Three leads hang behind a turning camera head. This part ties them down, so that their movement does not work on the plugs. Datum: where the pan and tilt axes cross; x left, y rearward, z up.

- It is fixed to a plate whose face is at x = -13, with M3 threads at y = 43.5, z = ±4. The servo's ears cover that face up to y = 37.4.
- Loom 1, 9.5 mm thick, runs along x at y = 46.25, z = -40.5.
- Loom 2, also 9.5 mm, runs along x at y = 57.75, z = -25.5.
- A 4 mm cable runs vertically at x = 5, y = 55, passing z = -4.
- The looms end at x = 14. Ties are 2.5 mm wide.
- The rover's lid lies at z = -56.5, with cables up to 5 mm high on it.
- Loads: cable drag only. 60 a year.

The two looms leave a 2 mm gap between them, from y = 51 to 53, and the cable touches the same rear plane. One flat sheet in that gap can carry all three, so I use 2 mm 5052, laser-cut and bent once.

The short leg lies on the mounting plate. It starts at y = 39.5, 2 mm clear of the servo's ears, and has two 3.4 mm holes. The bend has a 2.5 mm inside radius.

The hanging plate is 19 mm wide and reaches down to z = -45.25, level with the underside of the lower loom. Over 10 mm remains above the lid, enough for a tie and the cables there.

Each loom gets two ties, 9 mm apart, so that it cannot swivel. Their slots are 3.5 mm wide. The middle pair, 5.5 mm high, lies between the looms and serves both. Two upright slots beside the cable take its tie. The lower corners are rounded to 2 mm.

The model, in CadQuery:

```python
"""Loom bracket. Origin: where the pan and tilt axes cross. It hangs on the servo plate's tail, and every lead of the head is tied to it."""

import cadquery as cq

M3 = 3
M4 = 4
M5 = 5
CLEAR = {M3: 3.4, M4: 4.5, M5: 5.5}
SHEET, BEND_R = 2, 2.5  # all folded pieces
VIDEO_CABLE_D = 4
SIDE_H = 26
LOOM_D = 9.5
HANGER_Y, HANGER_END, HANGER_H, HANGER_LEG = 52, 14, 16, 12.5  # the loom bracket: middle of its plate, its free end, and its leg on the servo plate
HANGER_SCREWS, HANGER_TIES_X, TIE_SLOT = [(43.5, way * 4) for way in (-1, 1)], (0, 9), (3.5, 2)
DROP_Z = -40.5
CROSS_Z = -25.5
VIDEO_X = 5
VIDEO_Z = -4

HANGER_X = (SHEET - SIDE_H) / 2


def hanger_plate():
    """The flat of the loom bracket that the ties pass through, seen from the front."""
    (width, height), left, foot = TIE_SLOT, HANGER_TIES_X[0] - 5, DROP_Z - LOOM_D / 2
    return (
        cq.Workplane("XZ", origin=(0, HANGER_Y, 0))
        .moveTo(left, foot)
        .rect(HANGER_END - left, HANGER_H / 2 - foot, centered=False)
        .extrude(SHEET / 2, both=True)
        .edges("|Y")
        .edges("<Z")
        .fillet(2)
        .pushPoints([(x, (DROP_Z + CROSS_Z) / 2) for x in HANGER_TIES_X])
        .rect(width, CROSS_Z - DROP_Z - LOOM_D)
        .cutThruAll()
        .pushPoints([(x, CROSS_Z + (LOOM_D + height) / 2) for x in HANGER_TIES_X])
        .rect(width, height)
        .cutThruAll()
        .pushPoints([(VIDEO_X + way * (VIDEO_CABLE_D + height) / 2, VIDEO_Z) for way in (-1, 1)])
        .rect(height, width)
        .cutThruAll()
    )


outer = (HANGER_X - SHEET / 2, HANGER_Y + SHEET / 2)
inner = (HANGER_X + SHEET / 2, HANGER_Y - SHEET / 2)
leg_end = HANGER_Y - HANGER_LEG

bracket = (
    cq.Workplane("XY")
    .polyline([
        (outer[0], leg_end),
        outer,
        (HANGER_TIES_X[0], outer[1]),
        (HANGER_TIES_X[0], inner[1]),
        inner,
        (inner[0], leg_end),
    ])
    .close()
    .extrude(HANGER_H / 2, both=True)
    .edges(cq.selectors.NearestToPointSelector((*outer, 0)))
    .fillet(BEND_R + SHEET)
    .edges(cq.selectors.NearestToPointSelector((*inner, 0)))
    .fillet(BEND_R)
)
bracket = bracket.union(hanger_plate())

screws = (
    cq.Workplane("YZ", origin=(HANGER_X, 0, 0))
    .pushPoints(HANGER_SCREWS)
    .circle(CLEAR[M3] / 2)
    .extrude(SHEET, both=True)
)

result = bracket.cut(screws)
```
